Two small valves in a wafer robot's head each feed one gripper. They need a common block that brings them air and leads their exhaust away from the wafers.

- Datum: the head's floor, and the block's middle on the head's centre line. A deck lies 44 mm above the floor. Pillars leave 83 mm across.
- Supply: 0.5 MPa from the front, by an M5 fitting on the centre line, 9 mm up.
- A pressure switch, M5, hexagon 10 mm, reads the supply from the rear.
- Valves: on the rear face, 10 mm wide and 38 mm long, lying crosswise. Each has three 2.5 mm ports 11 mm apart (exhaust, supply, cylinder) and two M2 screws 32 mm apart.
- Outlets: M3 fittings to the front, 11 mm to the cylinder side, 20 and 31 mm up.
- Spent air leaves through a 4.2 mm hole in the floor, 11 mm to the other side.
- 300 a year.

All passages are straight drillings in one milled block of 6061-T6, 18 × 54 × 40 mm, so no tube is needed between the valves.

The supply crosses from front to rear, 9 mm up, to the pressure switch. Halfway, a gallery from the top meets it and feeds both valves' middle ports. The gallery is 4.2 mm, the core size of M5, so its open end is simply tapped and plugged. With a 3 mm plug head the block stands 43 mm high under the 44 mm deck.

A second gallery, drilled from below and left blind, collects both exhausts and meets the hole in the floor. Each cylinder port runs straight through to an M3 thread in front.

The valves sit 20 and 31 mm up, which leaves 1 mm between their bodies and keeps the lower one above the switch's hexagon. Two M3 screws from above, 44 mm apart, hold the block. Their heads are sunk 21 mm, so that screws 25 mm long reach 6 mm into the floor.

The part in FreeCAD (millimetres):

```python
"""Manifold."""

import FreeCAD as App
import Part
from FreeCAD import Vector

CLEARANCE = {2: 2.4, 3: 3.4, 4: 4.5, 5: 5.5, 8: 9}
COUNTERBORE = {3: 6, 4: 8, 5: 9.5, 8: 14}
MANIFOLD_SIZE = (18, 54, 40)
MANIFOLD_SCREW_Y = 22
MANIFOLD_GRIP = 19
SUPPLY_Z, SUPPLY_D, GALLERY_D, STATIONS_Z, PORT_THREAD_L = 9, 3.4, 4.2, (20, 31), 6.5
VALVE_PORT_D = 2.5
VALVE_PORT_PITCH = 11
VALVE_HOLES = 32


def from_above(points, z=0):
    return [(Vector(x, y, z), Vector(0, 0, -1)) for x, y in points]


def from_below(points, z=0):
    return [(Vector(x, y, z), Vector(0, 0, 1)) for x, y in points]


def drill(body, places, d, depth):
    """Holes into the face at each place; a tapped one has its thread's size."""
    for point, direction in places:
        body = body.cut(Part.makeCylinder(d / 2, depth, point, direction))
    return body


SIDES = (-1, 1)
MANIFOLD_SCREWS = [(0, s * MANIFOLD_SCREW_Y) for s in SIDES]
SPENT_AIR = (0, -VALVE_PORT_PITCH)
VALVE_SCREWS = [(s * VALVE_HOLES / 2, 0) for s in SIDES]


def on_manifold(side, z, *ports):
    """Places on the manifold's front (-1) or rear (1), so many pitches from its middle."""
    return [(Vector(side * MANIFOLD_SIZE[0] / 2, k * VALVE_PORT_PITCH, z), Vector(-side, 0, 0)) for k in ports]


def make_manifold():
    """Carries both grippers' valves on its rear face"""
    t, w, h = MANIFOLD_SIZE
    p = Part.makeBox(t, w, h, Vector(-t / 2, -w / 2, 0))
    p = p.makeFillet(1.5, [e for e in p.Edges if e.BoundBox.ZLength > h / 2])
    # the supply runs through from inlet to pressure switch, and up a gallery that is plugged on top
    p = drill(p, on_manifold(-1, SUPPLY_Z, 0), SUPPLY_D, t)
    p = drill(p, from_above([(0, 0)], h), GALLERY_D, h - SUPPLY_Z)
    p = drill(p, on_manifold(-1, SUPPLY_Z, 0) + on_manifold(1, SUPPLY_Z, 0) + from_above([(0, 0)], h), 5, PORT_THREAD_L)
    p = drill(p, from_below([SPENT_AIR]), GALLERY_D, STATIONS_Z[-1] + VALVE_PORT_D / 2 + 0.25)
    for z in STATIONS_Z:  # three ports in a row: exhaust, supply, cylinder
        p = drill(p, on_manifold(1, z, -1, 0), VALVE_PORT_D, t / 2)
        p = drill(p, on_manifold(1, z, 1), VALVE_PORT_D, t)
        p = drill(p, on_manifold(-1, z, 1), 3, PORT_THREAD_L)
        screws = [(seat + Vector(0, along, up), direction) for seat, direction in on_manifold(1, z, 0) for along, up in VALVE_SCREWS]
        p = drill(p, screws, 2, PORT_THREAD_L)
    p = drill(p, from_above(MANIFOLD_SCREWS, h), CLEARANCE[3], h)
    p = drill(p, from_above(MANIFOLD_SCREWS, h), COUNTERBORE[3], h - MANIFOLD_GRIP)
    return p.removeSplitter()


result = make_manifold()
Part.show(result)
```
